Two snips blades turn on each other about this bolt, which also sets how tightly they slide. Measure from the mating face, z = 0.

- Upper blade: z 0 to 7, bore 8 mm; it turns on the bolt.
- Lower blade: z 0 to −7, with an 8 mm socket 2.5 mm deep, then a 1/4-28 UNF thread right through.
- A jam nut, 4 mm high and 11.1 mm across flats, locks against the lower blade's outer face.
- Side load across the mating face: 5.2 kN at worst, about 3 kN at each cut, reversing never.
- The user readjusts it with the spanner that fits the nut.
- Above the upper blade, the nearest moving part is 15 mm from the axis.
- Damp outdoor use, oiled.
- 100,000 a year.

A thread is a poor bearing, so the side load goes through a plain journal. It is ground to 7.96 mm, runs through the upper blade and reaches 1.8 mm into the lower one's socket. That gives 104 MPa in shear and 363 MPa in bearing; bending at the relief groove is to be tested. The remaining 0.7 mm of socket depth lets the bolt be screwed in until the blades drag, without the journal bottoming.

Below a short relief groove the 1/4-28 thread engages the lower blade and then the jam nut. At 20 mm under the head, the bolt stands 2 mm out of the nut. The hexagon is 11.1 mm across flats, so one spanner size does both.

I cold head it from 23MnB4, roll the thread and harden it to grade 8 strength; the head has that grade's six ribs. Nickel plating covers it against damp.

The part in CadQuery (millimetres):

```python
"""Centre bolt. Here z = 0 is the underside of the head, 7 mm above the blades' mating face."""

import math
import cadquery as cq

BLADE_T = 7
BOLT_HOLE = 8
RELIEF_W, RELIEF_DEPTH, POINT = 1.2, 0.6, 0.6  # the groove that a thread runs out into, and the chamfer at its tip
BOLT_D = 6.35
BOLT_L = 20
BOLT_AF = 11.1
BOLT_HEAD = 4
JOURNAL_D, JOURNAL_L = BOLT_HOLE - 0.04, BLADE_T + 1.8  # ground; it bears in both blades and keeps the cut's load off the thread
RIB_FROM, RIB_TO, RIB_W, RIB_H = 2.5, 4.3, 0.6, 0.2


def threaded_end(shoulder, size, length):
    """The corners (r, z) of a thread that follows a shoulder at this z: relief groove, thread and point."""
    r, start, end = size / 2, shoulder - RELIEF_W, shoulder - length
    return [(r - RELIEF_DEPTH, shoulder), (r - RELIEF_DEPTH, start), (r, start), (r, end + POINT), (r - POINT, end), (0, end)]


def hexagon(flats, height):
    """A hexagon on z = 0, with its top corners turned off."""
    top = flats / 2 - 0.2
    cone = (
        cq.Workplane("XZ")
        .polyline([(0, 0), (top + height * math.sqrt(3), 0), (top, height), (0, height)])
        .close()
        .revolve(360, (0, 0, 0), (0, 1, 0))
    )
    return cq.Workplane("XY").polygon(6, flats / math.cos(math.pi / 6)).extrude(height).intersect(cone)


def ribs(to=RIB_TO):
    """The six ribs on the head of a grade 8 bolt."""
    return (
        cq.Workplane("XY", origin=(0, 0, BOLT_HEAD))
        .polarArray((RIB_FROM + to) / 2, 0, 360, 6)
        .rect(to - RIB_FROM, RIB_W)
        .extrude(RIB_H)
    )


shank = (
    cq.Workplane("XZ")
    .polyline([(0, 0), (JOURNAL_D / 2, 0), (JOURNAL_D / 2, -JOURNAL_L), *threaded_end(-JOURNAL_L, BOLT_D, BOLT_L - JOURNAL_L)])
    .close()
    .revolve(360, (0, 0, 0), (0, 1, 0))
)

result = hexagon(BOLT_AF, BOLT_HEAD).union(shank).union(ribs())
```
